Needed: 800 covers a year, two identical ones for each robot forearm, over the belts and motors of its wrist. The second one is fitted turned by half a turn about the forearm. Datum: the housing's side face z = 0, the wrist axis at x = y = 0, x forward (mm).
- Side face: from x −208, 104 high; from x −105 it narrows to a round end of radius 46 about the wrist axis.
- M3 threads at (−199, ±44), (−82, ±43), (0, ±41) and (41, 0).
- Belt and pulleys, from x −130 to 0, stand 9 out.
- A motor's rear end, 37 across at (−130, 21), stands 21.5 out.
- It carries a panel socket in a 15-pin D-sub cut-out (IEC 60807-3), facing forward so that plugs point toward the gripper.
- Painted, in a dry hall.

Two heights are needed: low over the belt, high over the motor. The cover is 14 mm high at the front, which leaves 2.8 mm over the pulleys under a 2.2 mm wall. Over the motor it bulges to 31 mm, about 7 mm clear of the motor's end.

Where the bulge ends, the two halves differ. On the motor's half it slopes down in a ramp. On the other half it stops in a steep wall that faces forward. The socket sits in this wall, and its plug lies in the recess in front, sheltered by the ramp. With the second cover turned over, one recess is on top and the other underneath, and one mould serves both.

It is moulded in ABS with 2° of draft. The socket's cut-out lies across the mould's opening direction, so a slide cores it together with its two screw holes. Seven notches along the rim hold the M3 heads on seats 3 mm high. Outer ridges are rounded by 2.5 mm.

CAD program (CadQuery, mm):

```python
"""Forearm cover. Its rim stands on z = 0; the wrist axis is at x = 650, y = 0, so every x here is 650 more than in the brief."""

from math import cos, radians, sin, tan
import cadquery as cq

FORE = 650
COVER_WALL, DRAFT = 2.4, 2
CLEARANCE = {2.5: 2.9, 3: 3.4, 4: 4.5, 5: 5.5, 6: 6.6, 8: 9, 10: 11}
HEAD_TOP = 52
HEAD_STEP = 545
WRIST_R = 46
BULGE = [(443, 19), (505, 31)]  # the side cover's height along x
COVER_FLAT, RAMP_END, COVER_BLEND, SOCKET_AT = 14, 604, 2.5, (21, 22)


def head_outline(rear, top, inset=0):
    """The forearm head from the side."""
    r, top = WRIST_R - inset, top - inset
    return (
        cq.Workplane("XY")
        .moveTo(FORE, r)
        .lineTo(HEAD_STEP, top)
        .lineTo(rear + inset, top)
        .lineTo(rear + inset, -top)
        .lineTo(HEAD_STEP, -top)
        .lineTo(FORE, -r)
        .threePointArc((FORE + r, 0), (FORE, r))
        .close()
    )


HEAD_SCREWS = [(x, v * side) for x, v in ((451, 44), (568, 43), (FORE, 41)) for side in (1, -1)] + [(FORE + 41, 0)]
SEAT = 3


def ridges(part):
    """The edges above the rim at which two faces make an outside corner."""
    solid = part.solids().val()
    faces = [(face, face.Edges()) for face in solid.Faces()]
    found = []
    for edge in solid.Edges():
        point = edge.positionAt(0.5)
        if point.z <= 0.1:
            continue
        a, b = (face.normalAt(point).normalized() for face, edges in faces if any(edge.isSame(e) for e in edges))
        if a.getAngle(b) > radians(5) and not solid.isInside(point + (a - b).normalized() * 0.2):
            found.append(edge)
    return found


def notched(body, notches, m, low, grown=0):
    """A body with a drafted notch at each screw: (x, y, the way it opens)."""
    wide = 1.75 * m + 1.4 + 2 * grown
    for x, y, way in notches:
        notch = (
            cq.Workplane("XY", origin=(x, y, low))
            .transformed(rotate=(0, 0, way))
            .center(8, 0)
            .slot2D(16 + wide, wide)
            .extrude(40, taper=-DRAFT)
        )
        body = body.cut(notch)
    return body


def sideways(screws):
    return [(x, y, 90 if y > 0 else -90 if y < 0 else 0) for x, y in screws]


def forearm_cover_body(inset):
    """A flat over the belt, a bulge with bevelled flanks over the motors, and a ramp on one half; the other half is the connector's recess."""
    (rear, start), (knee, high), front = BULGE[0], BULGE[1], FORE + 2 * WRIST_R
    top, low, step, middle = high - inset, COVER_FLAT - inset, HEAD_STEP - inset, (HEAD_STEP + RAMP_END) / 2 - inset
    body = (
        cq.Workplane("XZ")
        .moveTo(step, top)
        .bezier([(step, top), (middle - 4, top), (middle - 2, low), (RAMP_END - inset, low)])
        .lineTo(front, low)
        .lineTo(front, -1)
        .lineTo(rear - 5, -1)
        .lineTo(rear - 5, start - 1 - inset)
        .lineTo(knee, top)
        .close()
        .extrude(70, both=True)
    )
    body = body.intersect(head_outline(rear, HEAD_TOP - 1, inset + 0.5).extrude(40, taper=DRAFT))

    sections = []
    for x, z in ((rear - 5, start - 1), (knee, high), (front, high)):
        flank = [(56, -9), (56, z - 18 - 1.4 * inset), (28, z + 10 - 1.4 * inset)]
        points = flank + [(-y, v) for y, v in flank[::-1]]
        sections.append(cq.Wire.makePolygon([cq.Vector(x, y, v) for y, v in points], close=True))
    body = body.intersect(cq.Workplane(obj=cq.Solid.makeLoft(sections, True)))

    spread = 2 * (40 - low) * tan(radians(DRAFT))
    recess = (
        cq.Workplane("XY", origin=(step + 100 + (6 - low) * tan(radians(DRAFT)), inset - 39.5, low))
        .rect(200, 80)
        .workplane(offset=40 - low)
        .rect(200 + spread, 80 + spread)
        .loft(ruled=True)
    )
    body = body.cut(recess)
    if not inset:
        body = body.newObject(ridges(body)).fillet(COVER_BLEND)
    return body


D_SUB = {15: (33.3, 29), 25: (47, 42.5)}  # IEC 60807-3, by contacts: the screws' centres, and the width of the cut-out
D_SUB_HIGH = 11.4


def socket_plane():
    """The start of the slide's cores, 4 behind the wall of the connector's recess."""
    draft = radians(DRAFT)
    x = HEAD_STEP + 6 * tan(draft) - SOCKET_AT[1] * sin(draft)
    return cq.Workplane("YZ", origin=(x - 4, -SOCKET_AT[0], SOCKET_AT[1] * cos(draft)))


def d_sub_cutout(contacts):
    """The cut-out in a panel; its flanks lean 10 degrees."""
    half, high, lean = D_SUB[contacts][1] / 2 + 0.5, D_SUB_HIGH / 2, tan(radians(10))
    return (
        socket_plane()
        .polyline([(-half, high), (2 * high * lean - half, -high), (half - 2 * high * lean, -high), (half, high)])
        .close()
        .extrude(5)
        .edges("|X")
        .fillet(3.3)
    )


notches = sideways(HEAD_SCREWS)
outside = notched(forearm_cover_body(0), notches, 3, SEAT)

# The room's corners are rounded by half a wall.
room = notched(forearm_cover_body(COVER_WALL - 0.2), notches, 3, -0.01, COVER_WALL - 0.4)
room = room.newObject(ridges(room)).fillet(COVER_WALL / 2)

screw_holes = (
    cq.Workplane("XY", origin=(0, 0, -1))
    .pushPoints(HEAD_SCREWS)
    .circle(CLEARANCE[3] / 2)
    .extrude(SEAT + 2)
)
socket_screws = (
    socket_plane()
    .pushPoints([(way * D_SUB[15][0] / 2, 0) for way in (1, -1)])
    .circle(CLEARANCE[3] / 2)
    .extrude(5)
)

cover = outside.cut(room).cut(screw_holes).cut(d_sub_cutout(15)).cut(socket_screws)

result = cover
```
